A dummy limb stands on an upright 36 mm post, and this part holds the post to the bench. Heights are from the bench's mounting pad. The pad is 130 mm across, in a 15 mm plate with six 9 mm holes on a 100 mm circle for M8 screws from below. A painted sheet lies flush round it, starting at 132 mm across; the gap must be covered, but the part mustn't rest on the paint. The post, ground to 35.95 mm, ends 19 mm up and has an M12 thread in its end.

A machine pushes the limb with 200 N in any direction, up to 208 mm above the pad, so 42 N m arrives at the pad. The post must not rock. Keep below 100 mm high and within 190 mm across. It stands in full view and gets wiped with disinfectant. Make 20 a year.

It's round, visible and wiped down, so I turn it from 304 stainless and polish it; there is no paint to chip.

The flange is 145 mm across and 18 mm thick, which hides the 132 mm gap. It touches only over 128 mm. Outside that, the underside is 0.5 mm higher, so it seats on the pad and clears the paint.

Six holes, 14 mm deep, are tapped M8 from below over 11 mm, enough for the 10 mm that an M8 × 25 screw reaches in through the plate. The drill's point ends 2 mm under the top, which stays clean. Under 42 N m the most loaded screw sees about 4 × 42 / (6 × 0.1) = 280 N, little for an M8.

An 84 mm collar rises to 32 mm and guides the post over 13 mm. The post stands on a ledge 6 mm thick, and an M12 screw from below pulls it down hard. That clamped face keeps it from rocking. The screw's head sinks into a recess 22 mm across and 13 mm deep, clear of the pad.

CAD program (CadQuery, mm):

```python
"""Post foot."""

import cadquery as cq

POST_D = 36
FOOT_D = 145
FOOT_H = 18
COLLAR_D = 84
COLLAR_H = 32
FOOT_PCD = 100
POST_PAD, FOOT_RELIEF = 130, 0.5  # the foot seats on a pad of the bed alone; its rim clears the coated worktop
CLEAR = {1.6: 1.8, 2: 2.4, 2.5: 2.9, 3: 3.4, 4: 4.5, 5: 5.5, 6: 6.6, 8: 9, 10: 11, 12: 13.5}


def turned(profile):
    """Revolves a profile of (diameter, place along the axis) points."""
    return cq.Workplane("XZ").polyline([(d / 2, z) for d, z in profile]).close().revolve(360, (0, 0, 0), (0, 1, 0))


foot = turned([(22, 0), (POST_PAD - 2, 0), (POST_PAD - 2, FOOT_RELIEF), (FOOT_D - 1, FOOT_RELIEF), (FOOT_D, FOOT_RELIEF + 0.5), (FOOT_D, FOOT_H - 1), (FOOT_D - 2, FOOT_H), (COLLAR_D, FOOT_H),
               (COLLAR_D, COLLAR_H - 1), (COLLAR_D - 2, COLLAR_H), (POST_D + 1, COLLAR_H), (POST_D, COLLAR_H - 0.5), (POST_D, 19), (CLEAR[12], 19), (CLEAR[12], 13), (22, 13)])
foot = foot.cut(cq.Workplane("XY").polarArray(FOOT_PCD / 2, 0, 360, 6).circle(8 / 2).extrude(14))

result = foot
```
